- Holds a 5 kV conductor inside an earthed shell, forms the insulator of an SHV jack and is part of the vacuum wall.
- Datum: jack's mouth, in mm.
- Plug: nose's face at 1.8; outside 6.60 at most; cavity 4.83 to 4.98, floor at 15.90 to 16.00.
- Earthed housing: centring bore 6.60 from 11.0 to 13.5.
- Earthed Kovar tube: bore 6.60 from 21.5, ending in an 8.0 flange at 33.46.
- Live Kovar cup: bore 6.9, rim at 38.1, floor at 39.7.
- Conductor: 2.08 shank, with a 45° shoulder up to 2.4 from 17.47 on. It stands on this part in the furnace, mouth down.
- Surface path: 12 in air, 4 in vacuum.
- Tube and cup are sealed on with silver-copper at 820 °C. Axial load 31 N; -150 to 450 °C.
- Yearly need: 2,000.

Only a ceramic bears the bake, the furnace and 5 kV together, so this is alumina: pressed isostatically, machined green and fired. Firing strays about 1%, so grinding is kept to the faces that locate or seal: a 6.57 mm land in the housing, a 6.5 mm land in the tube, the shoulder, and the cup's 6.8 mm seat with rebate and end.

- The cavity is 14.15 mm deep, which covers the air path.
- Inside the tube the stem drops to 5.8 mm. Its 0.4 mm gap is too wide to draw filler along the tube, and 1.6 mm of wall remains over the 2.6 mm bore: 3.1 kV/mm on average and 4.8 kV/mm at the bore, well under the 10 or so that alumina bears.
- Bore and rear stem are metallised, so the air beside them carries no voltage.
- A bare head, 8.1 mm across and 4.1 mm long, gives about 4.6 mm of vacuum path.
- Behind the cavity a 2.25 mm guide ends in a 45° cone, on which the conductor stands.

The part in build123d (millimetres):

```python
"""Insulator. Alumina tube: jack nose, stem with two lands, bare head and spigot. stock is left on the faces to be ground.
The bore's metallising joins the cap and the stem's joins the sleeve, so the air gaps beside them carry no voltage.
Built along z from the nose's face, 1.8 mm inside the jack's mouth; names that end in _AT are distances from the mouth."""

from build123d import *

GROUND_L = 11.0
LEAD_IN = 0.5
NOSE_D, NOSE_AT, CAVITY_D = 6.4, 1.8, 4.9
CAVITY_AT = 15.95  # floor of the insulator's cavity
BORE_D = 6.6  # centres the insulator, in body and sleeve
CORNER_R = 0.2  # turned inside corners
BAND_PLAY = 0.1  # on the diameter, with room for the ceramic's metallised bands
HEAD_D, HEAD_AT, HEAD_L = 8.1, 33.5, 4.1
PILOT_PLAY, PILOT_L = 0.03, 1.5  # ground land that centres the nose in the body
WAIST_D, WAIST_AT = 5.8, 18.0  # as fired; its gap is too wide to draw filler along the sleeve
BAND_L = 1.2  # ground land that is brazed in the sleeve
ROD_BORE_D = 2.6  # as fired, with room for its camber
GUIDE_D, GUIDE_L = 2.25, 1.5  # guides the shank; the cone behind it seats the conductor in the furnace
BORE_CHAMFER = 0.5  # keeps the pin's filler out of the bore
REBATE_D, REBATE_L = 6.0, 0.45  # seat of the cap's filler ring, on the air side of its seal
EDGE = 0.1  # broken edges and rounded roots lead in and keep the ceramic from chipping
CAP_AT = 38.1
CUP_D, CUP_L = 6.9, 1.6
STEM_L = HEAD_AT - NOSE_AT
CAVITY_L = CAVITY_AT - NOSE_AT
PILOT_D, PILOT_Z = BORE_D - PILOT_PLAY, GROUND_L + LEAD_IN - NOSE_AT
SCREEN_Z = PILOT_Z + PILOT_L + LEAD_IN  # the stem is metallised from here to the head
WAIST_Z = WAIST_AT - NOSE_AT
BAND_D, BAND_Z = BORE_D - BAND_PLAY, STEM_L - BAND_L
SPIGOT_D = CUP_D - BAND_PLAY  # seat of the cap
INSULATOR_L = CAP_AT + CUP_L - NOSE_AT
REBATE_Z = INSULATOR_L - REBATE_L
SEAT_Z = CAVITY_L + GUIDE_L
UP = (Align.CENTER, Align.CENTER, Align.MIN)


def rim(part, d, z):
    """The circular edge of diameter d at height z."""
    circles = part.edges().filter_by(GeomType.CIRCLE)
    return [e for e in circles if abs(2 * e.radius - d) + abs(e.arc_center.Z - z) < 1e-4]


stock = 0

pilot_r, band_r = PILOT_D / 2 + stock, BAND_D / 2 + stock
shoulder_z, end_z = STEM_L - stock, INSULATOR_L + stock
with BuildPart() as insulator:
    with BuildSketch(Plane.XZ):
        Polygon((0, 0), (NOSE_D / 2, 0), (NOSE_D / 2, PILOT_Z - LEAD_IN), (pilot_r, PILOT_Z),
                (pilot_r, PILOT_Z + PILOT_L), (NOSE_D / 2, SCREEN_Z), (NOSE_D / 2, WAIST_Z - LEAD_IN),
                (WAIST_D / 2, WAIST_Z), (WAIST_D / 2, BAND_Z - LEAD_IN), (band_r, BAND_Z),
                (band_r, STEM_L), (0, STEM_L), align=None)
    revolve(axis=Axis.Z)
    with Locations((0, 0, shoulder_z)):
        Cylinder(HEAD_D / 2, HEAD_L + stock, align=UP)
    with Locations((0, 0, STEM_L)):
        Cylinder(SPIGOT_D / 2 + stock, REBATE_Z + stock - STEM_L, align=UP)
        Cylinder(REBATE_D / 2 + stock, end_z - STEM_L, align=UP)
    with BuildSketch(Plane.XZ):
        Polygon((0, 0), (CAVITY_D / 2, 0), (CAVITY_D / 2, CAVITY_L), (GUIDE_D / 2, CAVITY_L), (GUIDE_D / 2, SEAT_Z),
                (ROD_BORE_D / 2, SEAT_Z + (ROD_BORE_D - GUIDE_D) / 2), (ROD_BORE_D / 2, end_z), (0, end_z), align=None)
    revolve(axis=Axis.Z, mode=Mode.SUBTRACT)
    fillet(rim(insulator, CAVITY_D, CAVITY_L), CORNER_R)
    for d, z in (BAND_D, shoulder_z), (SPIGOT_D, STEM_L + HEAD_L), (REBATE_D, REBATE_Z + stock):
        fillet(rim(insulator, d + 2 * stock, z), EDGE)
    chamfer(rim(insulator, NOSE_D, 0) + rim(insulator, HEAD_D, STEM_L + HEAD_L), EDGE)
    chamfer(rim(insulator, HEAD_D, shoulder_z), EDGE + stock)
    chamfer(rim(insulator, ROD_BORE_D, end_z), BORE_CHAMFER + stock)

result = insulator.part
```
